We need the rail that ties a post to the rear cross rail along each side of a welded steel cabinet, just above a service door. Measure from its front end, which butts against a 38.1 mm square post. Its outer side lies against the side skin. The rear panel stands 618.9 mm back. A 38.1 mm square cross rail butts against the inner side, from 580.8 to 618.9 mm.

The door turns through 115° on an upright pin, 605.9 mm back and 7 mm inside the outer side. The door's heel sweeps a 12 mm radius round that pin and overlaps the rail's lowest 5 mm, so it must pass. The door's stay wire is fixed under the rail at 205 mm and may pull with 300 N across it. Indoors; 200 a year.

The rail joins 38.1 mm members on two sides, so the same square tube in S235 gives flush faces to weld. With a 2 mm wall its section modulus is 3303 mm³. The stay's 300 N at 205 mm gives 300 × 205 × 414 / 619 = 41 N m, or 12 MPa.

The rear end is the only difficult place. The inner side must run the full 618.9 mm, to back the whole end of the cross rail. A square end would stand in the way of the door's heel. A 35° mitre solves both: the outer side ends 26.7 mm earlier, at 592.2 mm, and the heel swings past the slope.

It is one straight cut and one angled cut on the saw, without any further machining of the end. A 4 mm vent is drilled in the inner side, 45 mm from the front.

The part in CadQuery (millimetres):

```python
"""Top side rail. z runs back from its front end; x points outward, to the side skin."""

import math
import cadquery as cq

SHEET = 1.52  # 16 gauge skins
TUBE, TUBE_WALL = 38.1, 2  # square frame tube
VENT, VENT_FROM_END = 4, 45  # weld vent in each tube
DEPTH = 1160
WALL_Y = 500
REAR_Y = DEPTH - SHEET
RAIL_MITRE = 35
POST_Y = WALL_Y + SHEET

length = REAR_Y - POST_Y - TUBE
short = length - TUBE * math.tan(math.radians(RAIL_MITRE))

tube = (
    cq.Workplane("XY")
    .rect(TUBE, TUBE)
    .rect(TUBE - 2 * TUBE_WALL, TUBE - 2 * TUBE_WALL)
    .extrude(length)
)

mitre = (
    cq.Workplane("XZ")
    .polyline([(-TUBE / 2, length), (TUBE / 2, short), (TUBE / 2, length)])
    .close()
    .extrude(TUBE, both=True)
)

vent = cq.Workplane("YZ").center(0, VENT_FROM_END).circle(VENT / 2).extrude(-TUBE)

result = tube.cut(mitre).cut(vent)
```
